In a robot's upper arm this part surrounds the drive that twists the arm, and carries everything from the elbow down. Going down from the drive's output face, the drive seats at 9 mm, with a 44 mm lip and six M3 threads on a 54 mm circle, and its 64 mm body ends at 96 mm, with screw heads 2.5 mm high below that; the elbow's 78 mm round plate, 7 mm thick, closes the part at 104 mm with four M3 x 14 screws on a 71.75 mm circle. Covers are screwed on with M2.5 x 8 at 52 and 98 mm, every 90° from 65° on one arm and from -65° on the other, with 5.5 mm of each screw to hold; it bears 90 N m of bending, the peak of the shoulder's drives, and 55 N m of twist, and 200 are needed a year.

All the interfaces are round, so I turn it from 6061 bar as a cup with a bored floor. The 8 mm floor holds the drive and leaves 1 mm to the link that turns above it. The bore is 65.5 mm, so the drive's body hangs free with 0.75 mm round it and only its lip locates it.

At 78 mm outside the wall is 6.25 mm. That is for the threads: the end screws keep 1.6 mm on each side, and the cover screws get their 5.5 mm. Strength needs far less, so between 14 and 46 mm from the output face, where no screw goes in, I turn the wall down to 2.5 mm. That saves 76 g, and 90 N m still gives only 90,000 / 8,770 = 10 MPa there.

Sixteen cover holes, eight for each arm, let one part serve both sides.

The model, in OpenSCAD:

```openscad
// Upper arm tube. z = 0 is the elbow's axis and z runs up the arm; the drive's output face is at z = 208.

$fn = 96;
eps = 0.01;

UPPER_ARM = 280;
ARM_TWIST_AT = 72;

// M3 screws
HEAD = 3;           // ISO 4762: height
CLEAR = 3.4;
SINK = 6.2;
PITCH = 0.5;
SINK_EXTRA = 0.4;
LEAD_IN = 0.4;

// Joint module
RING_GAP = 1;
module_od = 64;
flange_d = 41;
flange_t = 9;
fixing_pcd = 54;    // link, bearing and circular spline to the housing
fixing_count = 6;
fixing_start = 90;
ring_bore = flange_d + 3;
ring_t = flange_t - RING_GAP;

COVER_SCREW = 2.5;

// Sleeve: a turned tube round a twist module
SLEEVE_WALL = 2.5;
YOKE_T = 7;
top = UPPER_ARM - ARM_TWIST_AT;     // the module's output face
length = 104;
od = 78;
panel_turn = -65;                   // where the panels look, in degrees from x
screw_z = [156, 110];               // of each shell's two screws
recess = [162, 194];                // where the wall is turned thin
sleeve_bore = module_od + 1.5;
bottom = top - length;

bolts_pcd = (od + sleeve_bore) / 2;
bolts_m = 3;
bolts_count = 4;
bolts_length = 14;
bolts_start = 45;

r = od / 2;
bore = sleeve_bore / 2;
z1 = top - RING_GAP;
c = LEAD_IN;

// How deep a blind hole is drilled for a screw that goes in so far.
function tap_depth(engaged) = ceil(engaged + 3.5 * PITCH);

// A hole down from z = 0.
module drill(d, depth) {
    translate([0, 0, -depth])
        cylinder(d = d, h = depth + eps);
}

// Places its children on a bolt circle.
module bolt_circle(pcd, count, start = 0) {
    for (k = [0 : count - 1])
        rotate([0, 0, start + 360 * k / count])
            translate([pcd / 2, 0, 0])
                children();
}

// The outline (radius, z) that the tube is revolved from.
module half_section() {
    difference() {
        polygon([
            [ring_bore / 2, z1],
            [r - c, z1],
            [r, z1 - c],
            [r, bottom],
            [bore + c, bottom],
            [bore, bottom + c],
            [bore, z1 - ring_t],
            [ring_bore / 2, z1 - ring_t]
        ]);
        translate([bore + SLEEVE_WALL, recess[0]])
            square([r - bore - SLEEVE_WALL + 1, recess[1] - recess[0]]);
    }
}

// The sunk screw holes of the plate that holds the module.
module cut_ring() {
    translate([0, 0, z1])
        bolt_circle(fixing_pcd, fixing_count, fixing_start) {
            union() {
                drill(CLEAR, ring_t + eps);
                drill(SINK, HEAD + SINK_EXTRA);
            }
        }
}

difference() {
    rotate_extrude($fn = 192)
        half_section();

    cut_ring();

    // yoke screws
    translate([0, 0, bottom])
        bolt_circle(bolts_pcd, bolts_count, bolts_start)
            rotate([180, 0, 0])
                drill(bolts_m, tap_depth(bolts_length - YOKE_T));

    // cover screws
    for (a = [panel_turn, -panel_turn], z = screw_z)
        translate([0, 0, z])
            bolt_circle(od, 4, a)
                rotate([0, 90, 0])
                    drill(COVER_SCREW, r - bore + 0.5);
}
```
